- The fingertip button of an accordion key. Each instrument has 31 on the keyboard and one as a thumb key: 96,000 a year.
- It sits on the end of a flat metal lever stem, 7 mm wide and 2 mm thick, which reaches 7 mm up from the button's underside.
- The stem's mid-plane lies on the button's axis, or 3.17 mm to either side, depending on the row. One button must suit all three.
- On the keyboard it moves in a 15.5 mm hole, offset 0.4 mm toward its tilt. The cover's outer face is 3 mm above the button's underside at rest.
- Travel is up to 4.9 mm, with a tilt of up to 6°. It must still stand proud when fully pressed.
- Neighbouring buttons in a row are 19 mm apart.
- Working force is up to 1.6 N on the keyboard and 3.4 N at the thumb. The lever takes hard strikes.
- Sweat and wear.

One moulding for all positions needs one mould, so the underside has three parallel sockets, 3.17 mm apart. The lever uses whichever lines up and is glued in.

ABS is tough, pleasant to touch and moulds well in a two-plate mould. Each socket is 7.2 x 2.2 mm at the mouth and tapers by 0.6° a side, to about 7.05 x 2.05 mm at its 7 mm depth. The stem enters easily and ends snug. About 1 mm of plastic remains between sockets and 1.4 mm outside their corners.

The button is 14 mm across, which leaves 1.15 mm in the hole on the side it tilts to and 0.35 mm on the other. It is 10 mm high, so 7 mm shows at rest and about 2 mm at the bottom of the stroke. The side has 1° of draft, and the top has a 1 mm dome and a 1.4 mm edge radius for the finger.

CAD program (CadQuery, mm):

```python
"""Treble button. Three sockets, one for the lever of each row."""

from math import atan2, cos, radians, sin, tan
import cadquery as cq

FIT = 0.2  # play of the lever's stem at the mouth of its socket
PITCH = 19
BUTTON_D = 14
BUTTON_HIGH = 10
STEM_WIDE = 7
SOCKET = 7
LEVER = 2
ROW_SHIFT = (PITCH / 6, 0, -PITCH / 6)


def button(d, high):
    """A drafted button with a low dome, standing on z = 0."""
    top, dome = d / 2 - high * tan(radians(1)), d / 14
    half = atan2(dome, top)  # half the angle of the dome's arc
    r = top / sin(2 * half)
    return (
        cq.Workplane("XZ")
        .moveTo(0, high)
        .lineTo(0, 0)
        .lineTo(d / 2, 0)
        .lineTo(top, high - dome)
        .threePointArc((r * sin(half), high - r * (1 - cos(half))), (0, high))
        .close()
        .revolve(360, (0, 0), (0, 1))
        .faces("%CONE")
        .edges(">Z")
        .fillet(d / 10)
    )


sockets = (
    cq.Workplane("XY")
    .pushPoints([(0, y) for y in ROW_SHIFT])
    .rect(STEM_WIDE + FIT, LEVER + FIT)
    .extrude(SOCKET, taper=0.6)
)

result = button(BUTTON_D, BUTTON_HIGH).cut(sockets)
```
